The shaft of an air bearing spindle runs in two bushes at up to 60,000 rpm; design the one beside the motor, which carries 106 N when the blade is pushed with 100 N. Its 27.982 mm journal reaches from 30 mm behind the joint of two housings to 40.5 mm ahead of it; ahead of the joint the bush sits in a 38 mm bore, 43 mm deep, with an air feed above at 34.5 mm and a vent in one side from 0 to 4 mm. Behind the joint it must also centre the motor housing, bored 40 mm for 24.5 mm and then 39 mm, where dry air at 0.55 MPa enters from above at 19.5 mm and from below at 21.5 mm and must not leak to the winding, which starts at 31.5 mm; 1,500 a year.

A film of 0.009 mm a side has to hold 106 N. The bush is turned from CuSn12 bronze, which spares the journal if the air fails. It is 38.04 mm outside for a shrink fit, which squeezes the bore, so the 28 mm bore is honed last, in the housing.

A vented groove, 3 mm wide, parts the bore into bearings 31 and 36 mm long. Their mean pressure is 106 / (28 × 67) = 0.057 MPa, a tenth of the supply. Each has two rows of twenty 0.15 mm holes. The gap round a hole's rim, π × 0.15 × 0.009 = 0.0042 mm², is smaller than the hole's 0.018 mm², so the film throttles the air without pockets. Drillings of 1.2 mm behind the holes keep the fine part short.

The stub is 39.96 mm across at its root and guides the motor housing. A 36 mm ring groove between two O-rings takes both inlets. The rear O-ring is smaller, to clear the 40 mm bore.

CAD program (CadQuery, mm):

```python
"""Rear bush. The stub's shoulder lies on z = 0, against the rear face of the bearing housing."""

import cadquery as cq

EDGE = 0.3  # broken edges
SLIP, PLAY = 0.04, 0.1  # play of ground seats, and of turned ones
SHRINK = 0.04  # interference of shrunk and pressed seats
GROOVE_W = 2.1
GROOVE_DEPTH = 1.2
BODY = 64
HALF = BODY / 2
REAR_VENT = 0
FEED_Z = (34.5, 109)
JET_D, JET_L = 0.15, 0.8  # feed holes without pockets
JOURNAL_D = 28
BUSH_SEAT = 38
REAR_BUSH_L = 40
STUB_D = 40
STUB_END_D = 39
STUB_L = 30
STUB_GROOVES = ((STUB_D, -3.5), (STUB_END_D, -28))
RESERVOIR_D, RESERVOIR_Z = 36, (-25, -7)  # both air inlets open into this ring round the stub
STUB_ROWS = (-23, -8)
REAR_ROWS = (9, FEED_Z[0])
RING_W, FEED_SLOT_W = 2, 4  # in the housing each row lies in a ring groove; a slot along the top joins these to the cross drilling
JETS, JET_LEAD_D = 20, 1.2
REAR_SPLIT = 2.5
SPLIT_D = 31
SPLIT_W = 3
SPLIT_VENT_D = 2.8
TOP = cq.Plane(origin=(0, HALF, 0), xDir=(0, 0, 1), normal=(0, 1, 0))  # x along the spindle, y across


def band(z, width):
    return z - width / 2, z + width / 2


def groove(root, start, end):
    """The room of a groove round the axis."""
    return cq.Workplane("XY", origin=(0, 0, start)).circle(root).circle(root / 2).extrude(end - start)


JET_ANGLES = [(k + 0.5) * 360 / JETS for k in range(JETS)]
JET_LEAD_L = (RESERVOIR_D - JOURNAL_D) / 2 - JET_L

blank = (
    cq.Workplane("XY")
    .circle((BUSH_SEAT + SHRINK) / 2)
    .extrude(REAR_BUSH_L)
    .union(cq.Workplane("XY").circle((STUB_D - SLIP) / 2).extrude(RESERVOIR_Z[1]))
    .union(cq.Workplane("XY").circle((STUB_END_D - PLAY) / 2).extrude(-STUB_L))
    .cut(groove(RESERVOIR_D, *RESERVOIR_Z))
)
for bore, z in STUB_GROOVES:
    blank = blank.cut(groove(bore - 2 * GROOVE_DEPTH, *band(z, GROOVE_W)))

bush = (
    blank.faces(">Z")
    .workplane(origin=(0, 0, 0))
    .hole(JOURNAL_D)
    .cut(cq.Workplane("XY", origin=(0, 0, REAR_SPLIT)).cylinder(SPLIT_W, SPLIT_D / 2))
    .faces("<Z or >Z")
    .edges()
    .chamfer(EDGE)
)
for z in REAR_ROWS:
    bush = bush.cut(groove(RESERVOIR_D, *band(z, RING_W)))

feed_slot = (
    cq.Workplane(TOP)
    .center((REAR_ROWS[0] + REAR_ROWS[-1]) / 2, 0)
    .slot2D(REAR_ROWS[-1] - REAR_ROWS[0] + RING_W, FEED_SLOT_W)
    .extrude(RESERVOIR_D / 2 - HALF)
)
vent = (
    cq.Workplane("YZ", origin=(0, 0, REAR_SPLIT))
    .circle(SPLIT_VENT_D / 2)
    .extrude(HALF)
    .rotate((0, 0, 0), (0, 0, 1), REAR_VENT)
)

# A lead hole that ends in the point of a 118 degree drill, and the jet beyond it
lead_end = RESERVOIR_D / 2 - JET_LEAD_L
jet = (
    cq.Workplane("XZ")
    .polyline(
        [
            (RESERVOIR_D / 2, 0),
            (RESERVOIR_D / 2, JET_LEAD_D / 2),
            (lead_end, JET_LEAD_D / 2),
            (lead_end - 0.3 * (JET_LEAD_D - JET_D), JET_D / 2),
            (lead_end - 2 * JET_L, JET_D / 2),
            (lead_end - 2 * JET_L, 0),
        ]
    )
    .close()
    .revolve(360, (0, 0), (1, 0))
    .val()
)
jets = cq.Compound.makeCompound(
    [jet.moved(cq.Location((0, 0, z), (0, 0, 1), a)) for z in STUB_ROWS + REAR_ROWS for a in JET_ANGLES]
)

result = bush.cut(feed_slot).cut(vent).cut(jets)
```
